Four M10 bolts hold an iron keel under a plastic and plywood boat. They are tightened to 30 N m, about 15 kN each, and must stay tight for six months at sea.

From the keel's top face upward, each bolt passes 4.5 mm of plastic skin, a 3 mm elastic bed, 15 mm of plywood and another 22 mm of plywood. A stainless plate lies on top, under the bolt head. Skin and wood can be drilled to suit. Plastic, bed and wood all creep under load, so design a part that carries the bolt's pull past them. Salt water may reach it. Eight a year.

The stack adds up to 4.5 + 3 + 15 + 22 = 44.5 mm, and the sleeve is drawn exactly that long. Each sheet of plywood can be half a millimetre off, though, and the bed varies too. On a thicker stack the plate would rest on wood, and the pull would creep away. So the stack is measured at each hole once the bed has cured, and that hole's sleeve is finished to this length, or up to 0.1 mm over. Plate and keel then clamp on steel, and the soft layers between them are held but not crushed.

Tube of 16 mm outside and 11 mm bore passes an M10 bolt with 1 mm of play. Its section is 106 mm², so 15 kN presses it at about 141 MPa. Annealed 316 yields at a little over 200 MPa, which leaves a fair margin without a wider hole in the hull.

Stainless 316 suits salt water and matches the plate above. With so few pieces, they are sawn from stock tube to 48 mm, and both ends are faced square to length in a lathe. Bolt and sleeve together give only about 0.1 mm under 15 kN, so a crooked sawn end that beds down by half of that would cost half the pull. Tumbling takes off the burrs, which would otherwise bed down and cost preload, and the sleeves are then passivated.

The part in CadQuery (millimetres):

```python
"""Keel sleeve."""

import cadquery as cq

WALL = 4.5
BOND = 3
BOTTOM_Z = 500
MEDIUM = 15
STOUT = 22
SLEEVE_D = 16
SLEEVE_BORE = 11
PLANK_Z = BOTTOM_Z + WALL + BOND + MEDIUM
HOG_Z = PLANK_Z + STOUT
bore = SLEEVE_BORE
outside = SLEEVE_D
thickness = HOG_Z - BOTTOM_Z

washer = cq.Workplane("XY").circle(outside / 2).circle(bore / 2).extrude(thickness)

result = washer
```
